Cables run through the hollow reducer that rolls a robot's forearm, and part of that reducer spins at up to 4300 rpm right next to them. Design the liner that keeps the two apart. It turns with the slow output.

Take the output's front face as zero and measure depth into the reducer. The output has a 29 mm bore down to 14 mm, and three M3 threads, 7 deep, evenly on a 42 mm circle. From 14.5 to 58 mm the bore is still 29 mm but belongs to the fast input. A belt pulley follows, and its screw heads end at 72 mm. In front, the forearm's flange leaves a 54 mm hole round the axis.

The bundle is 17 mm thick and twists 210° each way, so it will rub. The space is dry. 400 a year, and light, please.

The tube has to stand free of a fast 29 mm bore and still leave room for a moving 17 mm bundle. An outside of 26 mm gives 1.5 mm of air all round, and a 2 mm wall leaves a 22 mm bore.

It is held only at the slow end. A pilot, 28.96 mm in diameter and 5 long, centres it in the output's bore and ends well before the fast part begins. A 50 mm flange, 3 thick, takes the three M3 screws and fits the 54 mm hole in front. The tube reaches 80 mm deep, 8 past the pulley's screw heads, so a slack lead can't easily touch them.

The cables rub most at the mouths, so I chamfer the bore 2 mm in front and 1 mm at the rear. I turn it from 6061-T6, which is light and easily stiff enough for a part that carries only cables.

The part in build123d (millimetres):

```python
"""J4 guard tube; J4 is the forearm's roll axis. The output's front face lies at z = 30, and depth into the reducer runs toward -z."""

import math
from dataclasses import dataclass, field
from build123d import *

PLAY = 0.04
LEAD_IN = 0.6


def sin(angle):
    return math.sin(math.radians(angle))


def cos(angle):
    return math.cos(math.radians(angle))


def tan(angle):
    return math.tan(math.radians(angle))


def polar(radius, angle, centre=(0, 0)):
    return centre[0] + radius * cos(angle), centre[1] + radius * sin(angle)


def bolt_circle(d, count, start=0, centre=(0, 0)):
    return [polar(d / 2, start + 360 * k / count, centre) for k in range(count)]


def at_z(z, way=1):
    return Plane((0, 0, z), (1, 0, 0), (0, 0, way))


def outline(corners, plane=Plane.XY, inset=0):
    """A closed sketch through corners (u, v) or (u, v, radius), drawn inward by inset."""
    if sum(a[0] * b[1] - a[1] * b[0] for a, b in zip(corners, [*corners[1:], corners[0]])) < 0:
        corners = corners[::-1]
    points, bends = [Vector(*c[:2]) for c in corners], []
    for k, corner in enumerate(corners):
        a, b = (points[k] - points[k - 1]).normalized(), (points[(k + 1) % len(points)] - points[k]).normalized()
        slope = math.tan(math.atan2(a.cross(b).Z, a.dot(b)) / 2)
        tip = points[k] + (Vector(-a.Y, a.X) - a * slope) * inset
        run = max(corner[2] - inset * math.copysign(1, slope), 0.5) * abs(slope) if corner[2:] else 0
        bends.append((tip - a * run, a, tip + b * run))
    edges = []
    for (start, way, end), after in zip(bends, [*bends[1:], bends[0]]):
        if (end - start).length > 1e-6:
            edges.append(Edge.make_tangent_arc(start, way, end))
        if (after[0] - end).length > 1e-6:
            edges.append(Edge.make_line(end, after[0]))
    return plane * Face(Wire(edges))


def rod(d, low, high, plane=Plane.XY, centre=(0, 0)):
    return plane * Pos(*centre, low) * Solid.make_cylinder(d / 2, high - low)


def turned(profile, plane=Plane.XY, centre=(0, 0)):
    """The solid of revolution of corners (diameter, height) or (diameter, height, radius) about the plane's normal."""
    section = outline([(c[0] / 2, *c[1:]) for c in profile], Plane.XZ)
    return plane * Pos(*centre) * Solid.revolve(section, 360, Axis.Z)


def cut(*solids):
    add(list(solids), mode=Mode.SUBTRACT)


PITCH = {3: 0.5, 4: 0.7, 5: 0.8, 6: 1, 8: 1.25, 10: 1.5, 12: 1.75, 16: 2}
CLEARANCE = {3: 3.4, 4: 4.5, 5: 5.5, 6: 6.6, 8: 9, 10: 11, 12: 13.5}
DRILL_POINT = 140


@dataclass(frozen=True)
class Holes:
    """Like holes: drilled, tapped or reamed; flat ones are counterbores. Metal may stand so far proud of the plane."""

    plane: Plane
    at: list
    d: float
    depth: float
    kind: str = "drill"
    through: bool = False
    proud: float = 0
    fine: float = 0

    @property
    def pitch(self):
        return self.fine or PITCH[self.d]

    @property
    def drill(self):
        """Diameter, and depth to the shoulder of its point."""
        if self.kind == "tap":
            return round(self.d - self.pitch + 0.001, 1), self.depth + 3 * self.pitch
        if self.kind == "ream":
            return self.d - 0.2, self.depth + 1
        return self.d, self.depth + self.through

    def solids(self):
        d, depth = self.drill
        point = 0 if self.kind == "flat" else d / 2 / tan(DRILL_POINT / 2)
        full = self.depth + 2 * self.pitch * self.through if self.kind == "tap" else self.depth
        steps = [(self.d, -full), (d, -full)] if d < self.d else []
        one = turned([(0, self.proud), (self.d, self.proud), *steps, (d, -depth), (0, -depth - point)])
        return [self.plane * Pos(*p) * one for p in self.at]

    def places(self, lift=0):
        """Where the screws of these holes bear, so far above the plane."""
        return [self.plane.location * Pos(*p, lift) for p in self.at]

    def threads(self):
        """The same, as a bought part lists them."""
        ends = [[tuple(self.plane.from_local_coords((*p, h))) for h in (0, -self.depth)] for p in self.at]
        return [{"male": False, "d": self.d, "pitch": self.pitch, "from": a, "to": b} for a, b in ends]


def clearance(holes, plane, depth):
    """Through holes for the screws of a tapped pattern."""
    return Holes(plane, holes.at, CLEARANCE[holes.d], depth, through=True)


J4_FACE = 30


@dataclass(frozen=True)
class Turning:
    """Outside and inside of a turned piece: corners (diameter, height) from its lower end up; and features cut after."""

    outside: list
    inside: list
    cuts: dict = field(default_factory=dict)
    groove: tuple = ()  # floor's diameter, from, to

    @property
    def o_ring(self):
        return self.groove[0] - 0.5

    @property
    def o_ring_at(self):
        return Pos(0, 0, sum(self.groove[1:]) / 2)

    def part(self):
        with BuildPart() as part:
            revolve(outline([(d / 2, z) for d, z in self.outside + self.inside[::-1]], Plane.XZ), Axis.Z)
            if self.groove:
                cut(rod(500, *self.groove[1:]) - rod(*self.groove))
            if self.cuts:
                cut(*[solid for feature in self.cuts.values() for solid in feature.solids()])
        return part.part


def start(d, z, size=LEAD_IN):
    """The lower end of a diameter, chamfered; a bore takes a negative size."""
    return [(d - 2 * size, z), (d, z + abs(size))]


def end(d, z, size=LEAD_IN):
    return [(d, z - abs(size)), (d - 2 * size, z)]


TUBE_FLANGE = 3


def guard_tube(bore, d, flange, pilot, screws, low, long=5, groove=()):
    face = screws.plane.origin.Z
    top = face + TUBE_FLANGE
    return Turning([*start(d, low), (d, face - long), *start(pilot - PLAY, face - long, 0.4), (pilot - PLAY, face), (flange, face), *end(flange, top, 0.4)], [*start(bore, low, -1), *end(bore, top, -2)],
                   {"screw holes": clearance(screws, at_z(top), TUBE_FLANGE)}, groove)


J4_BORE = 29
J4_TUBE_SCREWS = Holes(at_z(J4_FACE), bolt_circle(42, 3, 60), 3, 7, "tap")
J4_TUBE = guard_tube(22, 26, 50, J4_BORE, J4_TUBE_SCREWS, -50)  # it ends 8 past the pulley's screws

result = J4_TUBE.part()
```
